Under a drone's wing, inside the fuselage, hangs the circuit board that shares out the battery current. It is 110 × 80 × 2 and has four holes, at ±49 across and ±34 along from its middle. We want a support over each pair of holes that lie one behind the other: two per aircraft, 300 a year, and the same piece on both sides.

The wing's skin is 1 mm ASA and must not be pierced. The board's upper face lies 21 below the wing's chord line. Over the front hole the skin's underside is about 10.7 below that line, over the rear one about 7.7, and it curves gently between them. Board and leads weigh some 0.3 kg and see 3 g. The board is screwed up from below, with 2.9 mm tapping screws 9.5 long, and comes off for repair. Air should reach its upper side.

With the skin left whole, the support has to be glued on, and thin ASA wants the load spread. I use a strip 8 wide, 78 long and 3 thick at its ends, whose top follows the skin's curve with 0.1 for the adhesive. Its underside is straight, which leaves 2.7 at the thinnest place. That gives over 600 mm² of bond for about 4.4 N, half of the board's weight at 3 g.

Two posts of 7.4 diameter stand down from the strip to the board's face, 68 apart. They hold the board 10 to 13 mm off the wing, so air passes above it. Each has a 2.2 hole, 8.5 deep. The screw reaches 7.5 into it after passing the board, so it doesn't bottom.

Sintered PA12 gives the curved top and both posts in one piece, and holds a tapping screw. The section doesn't change across the strip's width, so one piece serves left and right.

The model, in build123d:

```python
"""Board rail. Bonded under the centre wing; the distribution board hangs on its two posts.
x runs along the span from the line of the posts, y aft from the wing's leading edge at mid-span (the board's middle is at 85), z up from the chord line."""

import math
from build123d import *

SKIN = 1  # wing, tailplane and fins
HALF_SPAN = 1750
ROOT_CHORD, TIP_CHORD, TIP_SWEEP = 335, 212, 55
WING_FOIL = (0.12, 0.04)  # thickness, camber
BOARD_HOLES = (49, 34)
BOARD_Y = 85
BOARD_Z = -21


def about(middle, half):
    return middle - half, middle + half


def rod(d, start, way, long):
    return Solid.make_cylinder(d / 2, long, Plane(start, z_dir=way))


def across(x, y=0.0, z=0.0):
    """The plane of a rib at x, with its origin at y."""
    return Plane((x, y, z), x_dir=(0, 1, 0), z_dir=(1, 0, 0))


def foil_point(t, chord, foil, grow):
    """A point of a NACA section, grown outward; t runs from -1 (trailing edge, below) through 0 (nose) to 1."""
    def core(t):
        s = t * t
        half = 5 * foil[0] * (0.2969 * abs(t) - 0.126 * s - 0.3516 * s ** 2 + 0.2843 * s ** 3 - 0.1036 * s ** 4)
        line = foil[1] * (1 - ((s - 0.4) / (0.4 if s < 0.4 else 0.6)) ** 2)
        return Vector(s * chord, (line + math.copysign(half, t)) * chord)
    along = (core(min(t + 1e-4, 1)) - core(max(t - 1e-4, -1))).normalized()
    p = core(t) + Vector(-along.Y, along.X) * grow
    return p.X + max(grow, 0) * t ** 16, p.Y


def foil_height(y, side, chord, foil, grow=0.0):
    """Height of the upper (1) or lower (-1) face at y behind the nose."""
    low, high = 0, 1
    for _ in range(24):
        t = (low + high) / 2
        low, high = (t, high) if foil_point(side * t, chord, foil, grow)[0] < y else (low, t)
    return foil_point(side * t, chord, foil, grow)[1]


def chord(x):
    return ROOT_CHORD + (TIP_CHORD - ROOT_CHORD) * abs(x) / HALF_SPAN


def nose(x):
    return SKIN + TIP_SWEEP * abs(x) / HALF_SPAN


def wing_height(x, y, side, grow=0.0):
    return foil_height(y - nose(x), side, chord(x), WING_FOIL, grow)


ys = [BOARD_Y + BOARD_HOLES[1] * k / 4 for k in (-4.6, -2, 0, 2, 4.6)]
under = [(y, wing_height(BOARD_HOLES[0] - 4, y, -1, SKIN + 0.1)) for y in ys]
with BuildPart() as rail:
    with BuildSketch(across(-4)):
        with BuildLine():
            Spline(*under)
            Polyline(under[-1], (ys[-1], under[-1][1] - 3), (ys[0], under[0][1] - 3), under[0])
        make_face()
    extrude(amount=8, dir=(1, 0, 0))
    for y in about(BOARD_Y, BOARD_HOLES[1]):
        add(rod(7.4, (0, y, BOARD_Z), (0, 0, 1), wing_height(BOARD_HOLES[0], y, -1, SKIN + 1) - BOARD_Z))
        add(rod(2.2, (0, y, BOARD_Z), (0, 0, 1), 8.5), mode=Mode.SUBTRACT)

result = rail.part
```
